A servo motor's stator has an inner star of twelve teeth, 6.6 mm wide and ending on a 66.04 mm circle, and needs an outer ring of stacked sheets to close the magnetic circuit; 1,100,000 sheets are wanted a year. All from the motor's axis: the coils between the teeth have flat outer faces at 32.25 mm, 16.9 mm wide and square to each tooth, and the stack sits in the 73 mm bore of an aluminium housing, where a 3 mm pin on one tooth's centre line reaches in to a radius of 35.45 mm. The ring must hold 9.54 N m against the housing, also when the motor is hot.

The ring is 73.09 mm across, so it shrinks into the heated housing 0.09 mm tight. Aluminium outgrows steel by about 0.7 µm per kelvin at this size, and a hot motor loosens the fit. A groove 3.2 mm wide therefore runs over the pin, which can take the whole torque: 9.54 / 0.0365 = 261 N. The groove's floor, at 35.3 mm, clears the pin's end by 0.15 mm.

Inside, twelve flats at 32.3 mm just clear the coils. Notches 6.7 mm wide take the teeth and end on a 66 mm circle, 0.04 mm tight on them. Between teeth the ring is 3.1 mm thick. Each tooth's flux splits two ways, so this is close to the 3.3 mm that half a tooth has.

It is stamped from 0.5 mm M400-50A in a progressive die, with 0.25 mm radii in the notches and groove.

The model, in FreeCAD:

```python
"""Yoke lamination. A notch takes the end of each tooth; the groove on top runs over the housing's pin."""

import math

import FreeCAD as App
import Part
from FreeCAD import Vector

slots = 12
sheet_t = 0.5
stator_od = 73
stator_shrink = 0.09
tooth_w = 6.6
slot_floor = 32.3
tooth_seat_d = 66
tooth_play = 0.05
clock_groove_w = 3.2
clock_groove_at = 35.3
half_pitch = 180 / slots


def upright(shape):
    return [e for e in shape.Edges if e.BoundBox.ZLength > sheet_t / 2]


# One side of the room, with its notch, on +x
corner_y = slot_floor * math.tan(math.radians(half_pitch))
notch_y = tooth_w / 2 + tooth_play
notch_x = math.sqrt((tooth_seat_d / 2) ** 2 - notch_y ** 2)
side = [
    Vector(slot_floor, -corner_y, 0),
    Vector(slot_floor, -notch_y, 0),
    Vector(notch_x, -notch_y, 0),
    Vector(tooth_seat_d / 2, 0, 0),
    Vector(notch_x, notch_y, 0),
    Vector(slot_floor, notch_y, 0),
    Vector(slot_floor, corner_y, 0),
]

edges = []
for i in range(slots):
    turn = App.Rotation(Vector(0, 0, 1), i * 2 * half_pitch)
    p = [turn.multVec(v) for v in side]
    edges += [
        Part.LineSegment(p[0], p[1]).toShape(),
        Part.LineSegment(p[1], p[2]).toShape(),
        Part.Arc(p[2], p[3], p[4]).toShape(),
        Part.LineSegment(p[4], p[5]).toShape(),
        Part.LineSegment(p[5], p[6]).toShape(),
    ]
room = Part.Face(Part.Wire(edges)).extrude(Vector(0, 0, sheet_t))
room = room.makeFillet(sheet_t / 2, upright(room))

groove = Part.makeBox(clock_groove_w, 4, sheet_t, Vector(-clock_groove_w / 2, clock_groove_at, 0))
groove = groove.makeFillet(sheet_t / 2, upright(groove))

sheet = Part.makeCylinder((stator_od + stator_shrink) / 2, sheet_t)
sheet = sheet.cut(room).cut(groove)

result = sheet
Part.show(result)
```
